This part goes round the back and the right hip and carries a leg brace and a pack. Origin: body midline at hip height; x right, y forward, z up. Its outer faces lie at x = 173 and y = -118.

Every pair marked R takes 4 mm rivets at z = 80 and 100.
- Right side: hip upright at y = 0 (R); belt end at y = 58 (R); stop button at y = 29, M3 at z = 80 and 100; holder at y = -32 and -20, M3, z = 90.
- Back: pack stay at x = -14 and 14 (R); belt end at x = -62 (R).

The belts are 38 mm wide and close the left side. The brace hangs 3.4 kg on the hip upright; allow 70 N in swing. An 8 mm pad will line the inside. It should give slightly to fit different people. Five a year.

The leg hangs at the side while the stay holds the back, so the band is twisted as well as bent: 70 N × 116 mm is 8.1 N m. In a strip 38 high and 4 thick that is 8,100 / 203 mm³ = 40 MPa of shear, comfortable for 5052-H32. That alloy also rolls cold without cracking and can be eased by hand to fit a person, which a heat-treated one resists.

I cut it flat by laser with all its holes, roll the one corner to an 80 mm outer radius, and anodise it. The height matches the 38 mm belts, so their ends lie flat on it. It runs from x = -70 at the back to y = 66 at the side, 8 mm past the last rivets, and leaves the left side to the webbing. Rivet holes are 4.1 mm and M3 holes 3.4. The end corners are rounded to 5 mm, as they lie near the body.

CAD program (OpenSCAD, mm):

```openscad
// Pelvic band.

$fn = 96;

BEND_STEPS = 90;
eps = 0.1;

CLEAR_3 = 3.4;
RIVET_HOLE = 4.1;
BAR = 5;
KNEE_BOX_X = 94;
UPPER_BAR_X = KNEE_BOX_X - 2 * BAR;
WASHER = 1;  // flange of a hinge bush
HIP_BAR_X = UPPER_BAR_X - WASHER - BAR;
MIDLINE = -95;
WAIST_Z = 90;
WAIST_WIDTH = 38;
WAIST_BACK = -118;
WAIST_R = 80;
BAND = 4;
BAND_LEFT = -70;
BAND_FRONT = 66;
BAND_RIVETS = [-10, 10];
RIVET_EDGE = 8;
END_R = 5;
STOP_BOX_Y = 29;
STOP_BOX_SCREWS = [-10, 10];
HOLSTER_Y = -26;

WAIST_HALF = HIP_BAR_X - MIDLINE;
HOLSTER_SCREWS = [for (y = [-6, 6]) [HOLSTER_Y + y, WAIST_Z]];
BUTTON_SCREWS = [for (z = STOP_BOX_SCREWS) [STOP_BOX_Y, WAIST_Z + z]];
STAY_RIVETS = [for (x = [-14, 14], z = BAND_RIVETS) [x, WAIST_Z + z]];
SIDE_RIVETS = [for (y = [0, BAND_FRONT - RIVET_EDGE], z = BAND_RIVETS) [y, WAIST_Z + z]];
BACK_RIVETS = [for (z = BAND_RIVETS) [BAND_LEFT + RIVET_EDGE, WAIST_Z + z]];

// A quarter of the waist's bend, from the back to the side.
function bend(r) = [
    for (i = [0 : BEND_STEPS])
        let (a = -90 + 90 * i / BEND_STEPS)
        [WAIST_HALF - WAIST_R + r * cos(a), WAIST_BACK + WAIST_R + r * sin(a)]
];

// The section of the bent strip, seen from above.
module band_section() {
    inner = bend(WAIST_R - BAND);
    polygon(concat(
        [[BAND_LEFT, WAIST_BACK]],
        bend(WAIST_R),
        [[WAIST_HALF, BAND_FRONT], [WAIST_HALF - BAND, BAND_FRONT]],
        [for (i = [BEND_STEPS : -1 : 0]) inner[i]],
        [[BAND_LEFT, WAIST_BACK + BAND]]
    ));
}

module holes(places, d) {
    for (p = places)
        translate(p) circle(d = d);
}

// The band in y and z, with its rounded front end.
module side_view() {
    difference() {
        hull() {
            translate([WAIST_BACK - eps, WAIST_Z - WAIST_WIDTH / 2])
                square([BAND, WAIST_WIDTH]);
            for (s = [-1, 1])
                translate([BAND_FRONT - END_R, WAIST_Z + s * (WAIST_WIDTH / 2 - END_R)])
                    circle(END_R);
        }
        holes(SIDE_RIVETS, RIVET_HOLE);
        holes(concat(HOLSTER_SCREWS, BUTTON_SCREWS), CLEAR_3);
    }
}

// The band in x and z, with its rounded left end.
module back_view() {
    difference() {
        hull() {
            translate([WAIST_HALF + eps - BAND, WAIST_Z - WAIST_WIDTH / 2])
                square([BAND, WAIST_WIDTH]);
            for (s = [-1, 1])
                translate([BAND_LEFT + END_R, WAIST_Z + s * (WAIST_WIDTH / 2 - END_R)])
                    circle(END_R);
        }
        holes(concat(STAY_RIVETS, BACK_RIVETS), RIVET_HOLE);
    }
}

module band() {
    intersection() {
        translate([0, 0, WAIST_Z - WAIST_WIDTH / 2 - eps])
            linear_extrude(WAIST_WIDTH + 2 * eps)
                band_section();
        translate([BAND_LEFT - eps, 0, 0])
            rotate([90, 0, 90])
                linear_extrude(WAIST_HALF - BAND_LEFT + 2 * eps)
                    side_view();
        translate([0, BAND_FRONT + eps, 0])
            rotate([90, 0, 0])
                linear_extrude(BAND_FRONT - WAIST_BACK + 2 * eps)
                    back_view();
    }
}

band();
```
